A toy drone's camera housing splits on the plane of its tilt axis, and this is the rear half. Datum: middle of the axis, x along it, y up, z along the view, mm. The front half is eight-sided, 16 across flats, with screw bosses at x ±5.6 for 1.4 x 5 screws, and half-round seats for 4 mm pins from x 7.2 outward. The pins turn in bearings of 4.2 bore at x 8.75 to 9.75 and carry friction rings inside them. Beyond the bearings, the level camera must stop against a face at z 1.2, below the axis. Looking straight down, it must stop against a face that then lies 1.9 ahead of the axis, above it. Each end takes 0.2 N m. The nose's opening ends 7.6 behind the axis; from there a roof runs on, at least 8.8 above the axis, over a hollow that is free to 12 behind it. A flat flex, 7 wide, leaves toward the rear. 200,000 a year.

Both pins belong wholly to this half. Split pins would put a seam in the bearing, and the torque would have to cross it. The front half only closes over their roots.

Each 4 mm pin ends beyond the bearing in a finger, 1.5 mm thick and 4.2 long, that hangs down and stops the camera level. A spur square to it, 1.2 mm thick and 3.8 long, stops it looking down. Half of 0.2 N m gives 24 N at the finger's tip and 26 N at the spur's. Bending comes to about 22 and 25 MPa, which moulded ABS takes; the pins' roots need testing.

The shell is 1.05 mm thick and 7.4 mm deep, so the level camera stays inside the nose's opening. As it tilts, its lower rear edge swings out to 10.2 mm behind the axis, into the hollow under the roof, which is free to 12. Screw heads sit in deep counterbores, 1.6 mm behind the seam, which gives the screws 3.4 mm in the front half. A 7.4 x 1.4 mm slot low in the rear wall lets the flex out.

CAD program (FreeCAD, mm):

```python
"""Camera back."""

import math
import FreeCAD as App
import Part
from FreeCAD import Vector

NOSE_WALL = 1
POD_WALL = 1.05
SIDES = (1, -1)
CLEAR_D = 1.6
SINK_D = 2.5
CHEEK_Y = -42.7
PIVOT_Y = -41.5
PIVOT_D = 4
PIVOT_ROOT_X = 7.2
FINGER_X = 9.95
FINGER_T = 1.5
FINGER_FRONT = PIVOT_Y - CHEEK_Y
FINGER_BACK = 1.9
FINGER_L = 4.2
SPUR_T = 1.2
SPUR_L = 3.8
POD_HALF = 8
POD_CORNER = 2.6
POD_REAR = 7.4
POD_SCREW_X, POD_HEAD = 5.6, 1.6
FLEX_SLOT_W = 7.4


def tan(angle):
    return math.tan(math.radians(angle))


def whole(half):
    """A symmetric outline from its +x half."""
    return [*half, *[(-x, y) for x, y in reversed(half)]]


def moved_in(points, by):
    """An anticlockwise polygon with its sides moved inward."""
    out = []
    for a, b, c in zip([points[-1], *points[:-1]], points, [*points[1:], points[0]]):
        m, n = (Vector(p[1] - q[1], q[0] - p[0], 0).normalize() for p, q in ((a, b), (b, c)))
        corner = Vector(b[0], b[1], 0) + (m + n) * (by / (1 + m.dot(n)))
        out.append((corner.x, corner.y))
    return out


def polygon(points, z):
    corners = [Vector(x, y, z) for x, y in points]
    return Part.makePolygon(corners + corners[:1])


def prism(points, z0, z1, lean=0, at=0):
    """An outline, true at height `at`, drawn from z0 to z1; it narrows upward by `lean` degrees."""
    return Part.makeLoft([polygon(moved_in(points, (z - at) * tan(lean)), z) for z in (z0, z1)], True, True)


def block(x0, x1, y0, y1, z0, z1, lean=0, at=0):
    if lean:
        return prism([(x0, y0), (x1, y0), (x1, y1), (x0, y1)], z0, z1, lean, at)
    return Part.makeBox(x1 - x0, y1 - y0, z1 - z0, Vector(x0, y0, z0))


def post(at, d, z0, z1, lean):
    """A round post or core pin, d across at z0, that narrows toward z1."""
    height = abs(z1 - z0)
    return Part.makeCone(d / 2, d / 2 - height * tan(lean), height, Vector(*at, z0), Vector(0, 0, z1 - z0))


def turned(points, at=(0, 0)):
    """A profile (radius, z) revolved about an upright axis."""
    corners = [Vector(at[0] + r, at[1], z) for r, z in points]
    profile = Part.Face(Part.makePolygon(corners + corners[:1]))
    return profile.revolve(Vector(*at, 0), Vector(0, 0, 1), 360)


def both_sides(shape):
    return [shape, shape.mirror(Vector(0, 0, 0), Vector(1, 0, 0))]


def screw_hole(at, start, head, end, sink=SINK_D):
    """A counterbore from `start` to the head's seat, and the clearance hole on to `end`."""
    return turned([(0, start), (sink / 2 + abs(head - start) * tan(0.6), start), (sink / 2, head), (CLEAR_D / 2, head), (CLEAR_D / 2, end), (0, end)], at)


POD_PLAN = whole([(POD_HALF - POD_CORNER, -POD_HALF), (POD_HALF, POD_CORNER - POD_HALF), (POD_HALF, POD_HALF - POD_CORNER), (POD_HALF - POD_CORNER, POD_HALF)])
POD_SCREWS = [(side * POD_SCREW_X, 0) for side in SIDES]


def octagon(*levels):
    return Part.makeLoft([polygon(moved_in(POD_PLAN, inset), z) for z, inset in levels], True, True)


back = octagon((0, 0), (1.1 - POD_REAR, 0.1), (-POD_REAR, 1))
back = back.cut(octagon((0, POD_WALL), (1.5 - POD_REAR, POD_WALL + 0.1), (POD_WALL - POD_REAR, POD_WALL + 0.6)))
back = back.fuse([post(at, SINK_D + 2 * NOSE_WALL, 0, 0.5 - POD_REAR, -0.6).common(octagon((0, 0.2), (1.1 - POD_REAR, 0.3), (-POD_REAR, 1.2))) for at in POD_SCREWS]).removeSplitter()

pin = Part.makeCylinder(PIVOT_D / 2, FINGER_X + FINGER_T - PIVOT_ROOT_X, Vector(PIVOT_ROOT_X, 0, 0), Vector(1, 0, 0))
finger = block(FINGER_X, FINGER_X + FINGER_T, -FINGER_L, 0, -FINGER_BACK, FINGER_FRONT)  # stops the camera level
spur = block(FINGER_X, FINGER_X + SPUR_T, -FINGER_FRONT, FINGER_BACK, -SPUR_L, 0, -0.6, 0)  # stops the camera looking straight down
back = back.fuse(both_sides(pin.fuse([finger, spur]).removeSplitter())).removeSplitter()

back = back.cut([screw_hole(at, -POD_REAR, -POD_HEAD, 0) for at in POD_SCREWS])
back = back.cut(block(-FLEX_SLOT_W / 2, FLEX_SLOT_W / 2, -6, -4.6, -POD_REAR, 1.6 - POD_REAR))  # way out for the flex

result = back
Part.show(result)
```
